- Brings one 10 mm polyurethane-jacketed cable radially into an oil-filled motor housing, and holds it against a pull of 150 N.
- Housing (datum: its flat seat, 22 across): M14 x 1 thread from 2 to 8 mm below the seat, and a 16 x 1.5 O-ring in a groove reaching 20 across.
- On the cable: a crimped ferrule, 10.9 across and 6 long, which must bear outward on metal, and a 10 x 1.5 O-ring to keep the sea from passing along the jacket.
- Behind the ferrule, six cores end on pins set in resin. The resin needs room to be poured and must block oil and water.
- Sea at 30 bar outside; oil within 0.4 bar of it inside.
- The head may stand up to 10 mm above the seat.
- Quantity: 400 a year.

Pull, seal and potting lie one behind the other along the cable, so this is a simple turned piece. 316 suits the sea.

The head is 21.5 across, enough to cover the O-ring groove at 20, and 7 high. Its bore is 10.3 for the jacket. The jacket's O-ring sits in a groove 12.4 across, which leaves 1.2 mm for the 1.5 cord, a 20% squeeze.

At 2.4 mm above the seat the bore opens to 11, and the ferrule bears on that step. The ring of contact between 10.3 and 10.9 is 10 mm², so 150 N gives 15 MPa. The 11 mm bore runs on through the 8 mm stem and holds the resin round the cores, with 1.5 mm of wall outside it before threading.

The head is round, without flats, so it has to be held in soft jaws while the housing is turned onto it.

CAD program (CadQuery, mm):

```python
"""Cable boss. From the sea inward: an O-ring on the jacket, the step that takes the ferrule's pull, and the room for the resin."""

import cadquery as cq

SEAM_CHAMFER = 0.2
LEAD = 0.5  # lead-ins
THREAD_LEAD = 0.7
GLAND_W = 2
GLAND_DEPTH = 1.2
BOSS_D, BOSS_H, BOSS_R, CABLE_D, JACKET_BORE = 21.5, 7, 1.5, 10, 10.3
BOSS_THREAD = 14
STEM_L = 8
STEM_BORE = 11
JACKET_RING_AT = 3.4
FERRULE_SEAT = 2.4
JACKET_RING_D = CABLE_D + 2 * GLAND_DEPTH

stem = cq.Workplane("XY").circle(BOSS_THREAD / 2).extrude(-STEM_L).faces("<Z").edges().chamfer(THREAD_LEAD)
jacket_bore = cq.Workplane("XY").circle(JACKET_BORE / 2).extrude(BOSS_H)
jacket_ring = cq.Workplane("XY").workplane(offset=JACKET_RING_AT).circle(JACKET_RING_D / 2).extrude(GLAND_W)
stem_bore = cq.Workplane("XY").workplane(offset=-STEM_L).circle(STEM_BORE / 2).extrude(STEM_L + FERRULE_SEAT)

boss = (
    cq.Workplane("XY")
    .circle(BOSS_D / 2)
    .extrude(BOSS_H)
    .faces(">Z")
    .edges()
    .fillet(BOSS_R)
    .union(stem)
    .cut(jacket_bore)
    .cut(jacket_ring)
    .cut(stem_bore)
)
boss = boss.faces("<Z").edges(cq.selectors.RadiusNthSelector(0)).chamfer(SEAM_CHAMFER)
boss = boss.faces(">Z").edges(cq.selectors.RadiusNthSelector(0)).chamfer(LEAD)

result = boss
```
